Hold down a 3.2 kg sealed battery in the hull of a robot that climbs stairs and may end up on its back.

The battery lies on the hull floor, 151 mm wide across the hull and 65 mm high. A rubber pad, 3 mm thick, 25 mm wide and 130 mm long across the hull, lies on top and should be squeezed to 2.5 mm. The 4 mm floor has an M4 thread on each side, 87.5 mm from the battery's middle; the hull's side walls are 114 mm from it, but the opening above, through which battery and strap go in and out, is only 188 mm wide. Rubber blocks stop the battery in the fore and aft direction, so the strap need only hold it down and sideways.

Two adhesive cable tie mounts, 19 mm square, have to stick on top. A crew must be able to free the battery from above with a hex key. 60 a year.

A hat-shaped strap does both jobs: its top presses on rubber and its legs stop the battery sideways. It is cut by laser from 2 mm 5052 sheet, which folds well, and bent four times, feet first.

The inside is 152 mm wide, half a millimetre clear of the battery on each side, and 67.5 mm high. That is the battery's 65 mm plus the pad at its squeezed 2.5 mm, but tightening the feet onto the floor sets this squeeze only close to the legs. With solid rubber of about 3 MPa the whole pad asks for at least 130 x 25 x 3 x 0.5 / 3 = 1600 N, and the 2 mm top bows up by that 0.5 mm at 64 N at most, so in the middle the pad stays nearly 3 mm thick. So the pad's designer is asked for two strips of the same 3 mm rubber in its place, each 5 mm across the hull and 25 mm along it, glued under the top beside each leg, from 69 mm to 74 mm from the middle, where the bend begins. They take 5 x 25 x 3 x 0.5 / 3 = 62 N each, or some 120 N where friction keeps their faces from spreading, and even that lifts the top there by less than 0.1 mm. The strips are not drawn yet, and until they replace the pad, its middle misses the squeeze to 2.5 mm.

The strap is 25 mm wide, which backs the strips over their full length and leaves a margin round the 19 mm tie mounts. The feet reach 93.5 mm from the middle, which passes the opening with half a millimetre to spare on each side, with 4.5 mm holes for the M4 screws, in plain view from above. The squeezed strips pull at each foot with 120 N at most, and upside down the battery's weight is only 31 N, all of which is little for M4 screws.

The model, in build123d:

```python
"""Battery strap."""

from collections import namedtuple
from build123d import *

BATTERY = (151, 111, 65)
STRAP_T, STRAP_W, STRAP_X, STRAP_RISE = 2, 25, 93.5, 69.5
STRAP_SIDE, STRAP_SCREW_X = BATTERY[0] / 2 + 0.5, 87.5


def on(face, level, *points):
    """Places on a face, their z out of it; points are the two other coordinates, in x, y, z order."""
    k, way = "XYZ".index(face[1]), [0, 0, 0]
    way[k] = 1 if face[0] == "+" else -1
    across = [(0, 1, 0), (0, 0, 1), (1, 0, 0)][k]
    return [Location(Plane((*p[:k], level, *p[k:]), across, tuple(way))) for p in points or [(0, 0)]]


def within(*frames):
    """Each place of the last list in each frame of the lists before it."""
    places = [Location()]
    for frame in frames:
        places = [a * b for a in places for b in (frame if isinstance(frame, list) else [frame])]
    return places


def grid(us, vs):
    return [(u, v) for u in us for v in vs]


def both(half, middle=0):
    return middle - half, middle + half


Screws = namedtuple("Screws", "standard d length places")
BUTTON = "ISO7380"
SUNK = "ISO10642"
CLEARANCE = {2.9: 3.4, 3: 3.4, 4: 4.5, 5: 5.5, 6: 6.6, 8: 9}
STRAP_SCREWS = Screws(BUTTON, 4, 6, on("+Z", STRAP_T, *grid(both(STRAP_SCREW_X), [0])))


def rect(u0, u1, v0, v1, r=0):
    with BuildSketch() as sketch, Locations(((u0 + u1) / 2, (v0 + v1) / 2)):
        RectangleRounded(u1 - u0, v1 - v0, r) if r else Rectangle(u1 - u0, v1 - v0)
    return sketch.sketch


def outline(*corners):
    """A polygon of corners (u, v) or (u, v, radius)."""
    with BuildSketch() as sketch:
        Polygon(*[c[:2] for c in corners], align=None)
        for u, v, r in (c for c in corners if len(c) > 2):
            fillet(sketch.vertices().sort_by_distance((u, v, 0))[0], r)
    return sketch.sketch


def symmetric(*corners):
    """An outline from its right half."""
    return outline(*corners, *[(-c[0], *c[1:]) for c in corners[::-1] if c[0]])


def pad(sketch, axis, start, end, mode=Mode.ADD):
    """Extrudes along an axis a sketch that is drawn in the two other coordinates."""
    plane = {"X": Plane.YZ.offset(start), "Y": Plane.XZ.offset(-start), "Z": Plane.XY.offset(start)}[axis]
    extrude(plane * sketch, end - start, dir=tuple(int(axis == a) for a in "XYZ"), mode=mode)


def pocket(sketch, axis, start, end):
    pad(sketch, axis, start, end, Mode.SUBTRACT)


def revolved(profile, places=(Location(),), mode=Mode.ADD):
    """Revolves a half section of (r, z) about the z of each place."""
    with BuildPart() as body:
        revolve(Plane.XZ * outline(*profile), Axis.Z)
    add([place * body.part for place in places], mode=mode)


def cleared(screws, *frames, counterbore=0):
    """Clearance holes, with the countersinks or counterbores of their heads."""
    r, head = CLEARANCE[screws.d] / 2, 1.12 * screws.d
    mouth = [(0, 0), (r, 0)]
    if screws.standard == SUNK:
        mouth = [(0, 0), (head, 0), (r, r - head)]
    if counterbore:
        mouth = [(0, counterbore), (0.75 * screws.d + 1, counterbore), (0.75 * screws.d + 1, 0), (r, 0)]
    revolved([*mouth, (r, -screws.length), (0, -screws.length)], within(*frames, screws.places), Mode.SUBTRACT)


reach = 0

# Holds a battery down
side, t = STRAP_SIDE, STRAP_T
with BuildPart() as strap:
    pad(symmetric((side, STRAP_RISE - t, t), (side, 0, 2 * t), (STRAP_X, 0), (STRAP_X, t), (side + t, t, t), (side + t, STRAP_RISE, 2 * t)),
        "Y", -STRAP_W / 2 - reach, STRAP_W / 2)
    if reach:
        pocket(rect(-2 * reach, -STRAP_W / 2, STRAP_W, 2 * STRAP_RISE, 10), "X", *both(STRAP_X))
    cleared(STRAP_SCREWS, Pos(0, -reach, 0))

result = strap.part
```
